Please design the little-finger half of the wrist and hand wrap for a powered exercise glove. It carries the finger drives, a sewn-on air distributor of about 64 × 21 mm and the closing flap, and must not slip.

The wrap's outside is supplied as seven sections, 12 mm apart and square to the forearm. The whole wrap is about 60 × 51 mm at the cuff and about 123 mm across, thumb ball included, 72 mm further on. In its axes, y = 0 parts off the thumb half. The two are joined along the back. On the palm side, from z = −12 mm toward the palm, they must come apart so that a limp hand can be laid in.

The finger backs join the front edge. Four drive feet, 14.5 mm wide, are sewn across that joint, and each tilts with up to 0.21 N m. Woven nylon stays, 0.5 mm thick, are bonded to the inside of the cloth under the feet and the distributor. Expect sweat and wiping. We need 30,000 a year.

The hand widens to twice its wrist width within 72 mm and rolls round a thin outer edge, so a flat blank would crease. I take 2 mm cloth-faced neoprene, stretch it over a last, set it there with heat so that it keeps the form, and trim it. The seven sections give the wrap's outside, so the last is cut 2 mm inside them; cut to the sections themselves, it would leave the wrap about 12.6 mm too long in girth, and loose. The soft cloth cushions the four tilting feet against the back of the hand, and the stays keep their stitches from cutting the foam.

Each section is four arcs joined by straight runs, which keeps the skin smooth and easy to cut into a last. Cuff and front edge are trimmed as planes 72 mm apart, so the finger backs meet a plain edge.

Along the back the half ends exactly at y = 0, for a butted seam. On the palm side its edge is set back by 0.2 mm, half of a 0.4 mm slit, so the two halves stay separate there and fold open.

The model, in build123d:

```python
"""Ulnar wrist wrap."""

import math
from functools import cache
from build123d import *

CLOTH = 2  # cloth-faced neoprene, worked as fabric
FOREARM = Pos(0, -2, -8) * Rot(Z=8) * Rot(Y=-33)
WRAP_STEP = 12
WRAP = [
    [(-8, -12, 20), (9, -11, 22), (8, -4, 21), (-6, -7, 20)],
    [(-17, -7, 18), (12, -6, 19), (7, 4, 20), (-11, -3, 19)],
    [(-28, -2.5, 15), (15.5, -1, 17), (7.5, 11.5, 18), (-18, 1.5, 17)],
    [(-40, 1.2, 11), (17.5, 3.8, 14), (12, 18, 17), (-27, 6, 14)],
    [(-50, 4.8, 9), (18.5, 7.3, 12), (19, 22.5, 16), (-37, 8.5, 11)],
    [(-56, 4.7, 8), (19, 8.1, 12), (26.5, 24.5, 16), (-46, 8.2, 9)],
    [(-59, 3.9, 7), (22.5, 8.1, 12), (35, 24.5, 16), (-53.5, 7, 7)],
]
WRAP_LONG = WRAP_STEP * (len(WRAP) - 1)
WRAP_AT = FOREARM * Rot(X=18) * Pos(0, 8)  # y = 0 is the seam between its halves
WRAP_SLIT, WRAP_SLIT_FROM = 0.4, -12  # the opening on the palm side, under the flap
UP = (Align.CENTER, Align.CENTER, Align.MIN)


def wrap_plane(row):
    return Plane(FOREARM * Pos(row * WRAP_STEP) * Plane.YZ.location)


def wrap_point(row, y, z):
    """The point of one section's plane at that Y and Z."""
    plane = wrap_plane(row)
    return Vector((plane.origin - Vector(0, y, z)).dot(plane.z_dir) / plane.z_dir.X, y, z)


def wrap_arcs(row):
    """The arcs of one section; half rows lie on smooth curves between the given ones."""
    k = int(row)
    if k == row:
        return WRAP[k]
    first = min(max(k - 1, 0), len(WRAP) - 4)
    weights = [(6, 12, -2, 0), (-1, 9, 9, -1), (0, 0, 8, 8)][k - first]
    return [[sum(w * WRAP[first + i][arc][j] for i, w in enumerate(weights)) / 16 for j in range(3)] for arc in range(4)]


@cache
def wrap_ring(row):
    """Start, middle and end of each of a section's four arcs, with the way outward."""
    normal, circles, outs = wrap_plane(row).z_dir, [(wrap_point(row, y, z), r) for y, z, r in wrap_arcs(row)], []
    for (a, ra), (b, rb) in zip(circles, circles[1:] + circles[:1]):
        way, lean = (b - a).normalized(), (ra - rb) / (b - a).length
        outs.append(way * lean + way.cross(normal) * math.sqrt(1 - lean * lean))
    return [(centre + out * r, out) for k, (centre, r) in enumerate(circles) for out in (outs[k - 1], (outs[k - 1] + outs[k]).normalized(), outs[k])]


def wrap_points(row, grow):
    """The wrap's outline in one section, grown square to its skin."""
    before, after = max(row - 0.5, 0), min(row + 0.5, len(WRAP) - 1)
    return [Plane(WRAP_AT).to_local_coords(p + out * grow * math.hypot(1, (b - a).dot(out) / (WRAP_STEP * (after - before))))
            for (p, out), (a, _), (b, _) in zip(wrap_ring(row), wrap_ring(before), wrap_ring(after))]


def wrap_edges(ring):
    return [e for k in range(0, 12, 3) for e in (Edge.make_three_point_arc(*ring[k:k + 3]), Edge.make_line(ring[k + 2], ring[(k + 3) % 12]))]


@cache
def wrap_body(grow):
    """The solid that the wrap's skin encloses, along X from the cuff; it runs on half a step past both edges."""
    rings = [wrap_points(k / 2, grow) for k in range(2 * len(WRAP) - 1)]
    rings = [[a * 2 - b for a, b in zip(*rings[:2])], *rings, [b * 2 - a for a, b in zip(*rings[-2:])]]
    return Solid.make_loft([Wire(wrap_edges(ring)) for ring in rings])


outside = 0
inside = -CLOTH
long = WRAP_LONG
side = Align.MAX
start = 0
above = -100

with BuildPart() as wrap:
    add(wrap_body(outside))
    with Locations((start, 0, above)):
        Box(long, 200, 200, align=(Align.MIN, side, Align.MIN), mode=Mode.INTERSECT)
    add(wrap_body(inside), mode=Mode.SUBTRACT)
    with Locations((0, 0, WRAP_SLIT_FROM)):
        Box(200, WRAP_SLIT, 60, align=UP, mode=Mode.SUBTRACT)

result = wrap.part
```
